The operator of a backhoe pulls himself up by a handhold on top of the control tower. This part ties the handhold to the tower, and also anchors the joysticks.

Datum: the tower wall's face on the digging side, its centre line, and the ground.

- The wall is 4 mm steel, 280 mm wide, and ends 1,458 mm up.
- The handhold is a 25 mm steel tube with two feet at ±110 mm, 38 mm out from the wall and 1,380 mm up. The feet lean 14 degrees away from the wall, and are closed by welding.
- A 500 N pull towards the operator acts 418 mm above the feet.
- Two joystick blocks hang on M10 shoulder screws at ±66 mm, 1,415 mm up. Their threads come through the wall and reach 12 mm past its face on the digging side.
- Outdoor use; 400 needed yearly.

A 4 mm wall is too thin to hold a handhold's leverage or an M10 thread, so one thicker piece does both jobs. It is 8 mm S355, laser cut and folded once on the brake, 270 mm wide, then welded to the wall.

The upright leg lies flat on the wall and carries the two M10 holes, which gives the joystick screws 8 mm of thread behind the sheet. The other leg slopes down by 14 degrees, so the leaning tube feet meet it squarely and can be cut straight.

The pull makes 500 N × 0.418 m = 209 Nm at the fold. Spread over the full width, that would be about 73 MPa, but it comes in at two feet near the ends, only 19 mm from the start of the bend. Spreading at 45 degrees from each tube, it has about 57 mm of width per foot to bend, which makes about 170 MPa. That is still under half of the 355 MPa at which the steel yields. The inside radius of 15 mm is nearly twice the thickness, which is kind to the plate in bending. A 6 mm hole under each foot lets the air out while the tube is welded shut.

The part in OpenSCAD (millimetres):

```openscad
// Grab shelf. The wall's face is at x = -175, and x grows toward the digging side; y is up from the ground, and z across from the centre line.

$fn = 96;

vent_d = 6;  // lets the air out of a tube that is welded shut
tower_x = -175;
tower_top = 1458;
spool_pitch = 40;
spool_z = 1160;
link_len = 255;
link_side = 6;
link_lean = 7;
ball_z = spool_z + sqrt(pow(link_len, 2) - pow(link_lean, 2));
block_y = 1.5 * spool_pitch + link_side;
grab_half = 110;
grab_lean = 14;
shelf_t = 8;
shelf_r = 15;
shelf_z = 1384;
shelf_len = 56;
shelf_seat = 34;
eps = 0.01;

function polar(at, length, angle) = at + length * [cos(angle), sin(angle)];

shelf_corner = [tower_x + shelf_t / 2, shelf_z];
shelf_end = polar(shelf_corner, shelf_len, -grab_lean);
width = 2 * grab_half + 50;

// Centre of the bend, inside and outside
bend_angle = 90 - grab_lean;
bend = [tower_x + shelf_t + shelf_r, shelf_z + (shelf_r + shelf_t / 2) * tan(bend_angle / 2)];
bend_steps = 24;

module body() {
    linear_extrude(width, center = true)
        polygon([
            [tower_x, tower_top - 3],
            for (i = [0 : bend_steps])
                polar(bend, shelf_r + shelf_t, 180 + bend_angle * i / bend_steps),
            polar(shelf_end, -shelf_t / 2, 90 - grab_lean),
            polar(shelf_end, shelf_t / 2, 90 - grab_lean),
            for (i = [bend_steps : -1 : 0])
                polar(bend, shelf_r, 180 + bend_angle * i / bend_steps),
            [tower_x + shelf_t, tower_top - 3]
        ]);
}

module bolt_holes() {
    for (z = [-block_y, block_y])
        translate([tower_x - eps, ball_z, z])
            rotate([0, 90, 0])
                cylinder(d = 10, h = shelf_t + 2 * eps);
}

module vents() {
    translate([shelf_corner[0], shelf_corner[1], 0])
        rotate([0, 0, -grab_lean])
            for (z = [-grab_half, grab_half])
                translate([shelf_seat, 0, z])
                    rotate([90, 0, 0])
                        cylinder(d = vent_d, h = shelf_t + 2 * eps, center = true);
}

difference() {
    body();
    bolt_holes();
    vents();
}
```
